In our linear stage the table sits higher than the two guide blocks that carry it. We need the piece that goes between, one on each block, so 2,400 a year.

Datum is the centre of a guide block's top face. The block's steel body is 34 wide and 39.4 long, with M4 threads on a 26 mm square. Two grooves along its top, each 5 wide, and its chamfered edges leave 23 of the width to bear. The table's underside is 17 above. Screws pass from the table, through this piece, into the block.

A turning screw, 16 in diameter, runs alongside: its axis is 30 toward the middle of the stage and 3 below the datum. The table's edge is 20 to the outer side. Along the travel there is room for 38 mm toward the motor end, but grease nipples from 28 onward must stay reachable.

The table carries 30 kg, and tilting puts up to 15 N m on each piece. It has to lie flat on both, and its height sets that of the drive nut, which should match the screw within 0.03 mm.

Height is the only critical size here: 17 mm, the same on both sides of the stage. The piece is a plain block, 40 x 40, milled from 6061-T6. The two for one stage are faced one after the other at the same cutter setting, to match within 0.02. For each lot of guides that setting is adjusted, which puts the nut at the screw's height without shims.

At 40 long it covers the guide block's steel body and stops 8 mm short of the nipples. At 40 wide it ends flush with the table's edge on the outside. On the inside it stays 2.6 mm clear of the turning screw.

Four 4.5 mm holes let the M4 screws through from table to guide block, so the piece is clamped and needs no threads of its own. The load is slight: 15 N m on the guide block's top, where 23 x 39 less the four holes bears, gives about 3 MPa at the edge, and the weight adds a few tenths at most.

CAD program (FreeCAD, mm):

```python
"""Riser."""

import FreeCAD as App
import Part
from FreeCAD import Vector

CLEARANCE = {2.5: 2.7, 3: 3.4, 4: 4.5, 5: 5.5}
LEAD_IN = 0.3
CORNER = 1  # radius on the short edges of milled pieces
BASE_H = 20
GUIDE_H = 28
GUIDE_HOLES = 26
AXIS_Z = 45
HOUSING_H = 40
TABLE_Z = AXIS_Z + HOUSING_H / 2
RISER_W, RISER_H, RISER_EDGE = 40, TABLE_Z - BASE_H - GUIDE_H, 0.5


def grid(across, along, x=0, y=0):
    """Four corners of a rectangle about (x, y), in the order a tool goes round them."""
    return [(x + i * across / 2, y + j * along / 2) for i, j in ((-1, -1), (1, -1), (1, 1), (-1, 1))]


RISER_HOLES = grid(GUIDE_HOLES, GUIDE_HOLES)


def holes(points, d, depth, lead_in=LEAD_IN):
    """Cutters for through holes from z = 0 to depth, with chamfered mouths."""
    cutters = []
    for x, y in points:
        cutters += [
            Part.makeCylinder(d / 2, depth, Vector(x, y, 0)),
            Part.makeCone(d / 2 + lead_in, d / 2, lead_in, Vector(x, y, 0)),
            Part.makeCone(d / 2, d / 2 + lead_in, lead_in, Vector(x, y, depth - lead_in)),
        ]
    return cutters


def slab(width, length, thickness, edge, corner=CORNER):
    """A plate on z = 0 with rounded corners, its lower and upper face chamfered."""
    plate = Part.makeBox(width, length, thickness, Vector(-width / 2, -length / 2, 0))
    upright = [e for e in plate.Edges if e.BoundBox.ZLength > thickness / 2]
    plate = plate.makeFillet(corner, upright)
    rims = [e for e in plate.Edges if e.BoundBox.ZLength < thickness / 2]
    return plate.makeChamfer(edge, rims)


blank = slab(RISER_W, RISER_W, RISER_H, RISER_EDGE)
riser = blank.cut(holes(RISER_HOLES, CLEARANCE[4], RISER_H)).removeSplitter()

result = riser
Part.show(result)
```
